Behind the connector panel in a robot's base sits a small circuit board that gathers the encoder cables. Design what carries it, so that board and panel come out together.

The panel's inner face is upright. Two 4.5 mm holes in it, 26 mm apart on a level line, are for fixing your part from outside with M4 screws. The board is 64 × 46 mm and lies level, its long side pointing away from the panel. Its four M3 holes are on 56 × 36 mm, the nearer pair 12 mm behind the panel face. Its underside is 8 mm below the line of the panel holes and needs 5 mm of air for solder joints.

Board and panel come out through an opening in the base. Seen from outside, its left side is 27 mm from the middle of the two holes and its lower edge 20 mm below them, with corners of 9 mm radius. To the right, the locknut of a battery holder on the panel reaches to 25 mm from that middle.

The cable screens are earthed through the board's screws, so your part must conduct from them to the panel. The load is the board and the tug of a few thin cables. 40 a year.

One bend does the job: an upright flange against the panel and a level shelf under the board. It is laser-cut from 2 mm galvanised steel, left unpainted so that the board's screws are earthed through it to the panel.

The flange is 26 mm high, with its holes 16 mm above the shelf's underside. They take pressed-in M4 nuts, so the fitter needs no spanner behind the panel. The shelf reaches 75 mm from the panel and is 48 mm wide, so it covers the whole board, whose far edge lies at 72 mm. It clears the opening by 3 mm at the side, 4 mm below and 1 mm at the rounded corner, and the locknut by 1 mm.

Four 4.2 mm holes on 56 × 36 mm take pressed-in M3 standoffs, 8 mm long from the shelf's underside. They leave 6 mm of air under the board. These holes and the flange's are drilled in a jig, because pressed-in parts need a true size.

The model, in FreeCAD:

```python
"""Board shelf. x = 0 is the panel's inner face, y = 0 the middle between its two holes, and z = 0 the shelf's underside, 16 mm below them.
SHELF_SCREWS_AT, SHELF_DROP and SHELF_ASIDE are measured from the middle of the panel."""

import math
import FreeCAD as App
import Part
from FreeCAD import Vector

UP = Vector(0, 0, 1)
LEFT = Vector(-1, 0, 0)
BOTH = (-1, 1)
CLINCH_HOLE = 5.4  # for an M4 clinch nut
ENCODER_BOARD_PITCH = (56, 36)


def corners(pitch, z=0, x=0, y=0):
    return [Vector(x + i * pitch[0] / 2, y + j * pitch[1] / 2, z) for i in BOTH for j in BOTH]


def drill(mouths, along, d, depth):
    """Through holes, with 1 mm to spare at both ends."""
    return [Part.makeCylinder(d / 2, depth + 2, p - along, along) for p in mouths]


def folded(length, height, t, y0, y1):
    """Bent sheet: an L section with an inside radius of one thickness."""
    def at(x, z):
        return Vector(x, y0, z)

    def bend(r):
        """The middle of the bend's arc of radius r."""
        return at(2 * t - r * math.sqrt(0.5), 2 * t - r * math.sqrt(0.5))

    section = Part.Wire([
        Part.LineSegment(at(0, height), at(0, 2 * t)).toShape(),
        Part.Arc(at(0, 2 * t), bend(2 * t), at(2 * t, 0)).toShape(),
        Part.LineSegment(at(2 * t, 0), at(length, 0)).toShape(),
        Part.LineSegment(at(length, 0), at(length, t)).toShape(),
        Part.LineSegment(at(length, t), at(2 * t, t)).toShape(),
        Part.Arc(at(2 * t, t), bend(t), at(t, 2 * t)).toShape(),
        Part.LineSegment(at(t, 2 * t), at(t, height)).toShape(),
        Part.LineSegment(at(t, height), at(0, height)).toShape(),
    ])
    return Part.Face(section).extrude(Vector(0, y1 - y0, 0))


SHELF_DROP, SHELF_ASIDE, BOARD_REACH = 52, 15, 40
SHELF_SCREWS_AT = [(s * 13 - SHELF_ASIDE, -36) for s in BOTH]
SHELF_NUTS = drill([Vector(2, -x - SHELF_ASIDE, y + SHELF_DROP) for x, y in SHELF_SCREWS_AT], LEFT, CLINCH_HOLE, 2)
SHELF_STANDOFFS = drill(corners(ENCODER_BOARD_PITCH, 0, BOARD_REACH), UP, 4.2, 2)

shelf = folded(BOARD_REACH + 35, 26, 2, -24, 24)
result = shelf.cut(SHELF_NUTS + SHELF_STANDOFFS)
Part.show(result)
```
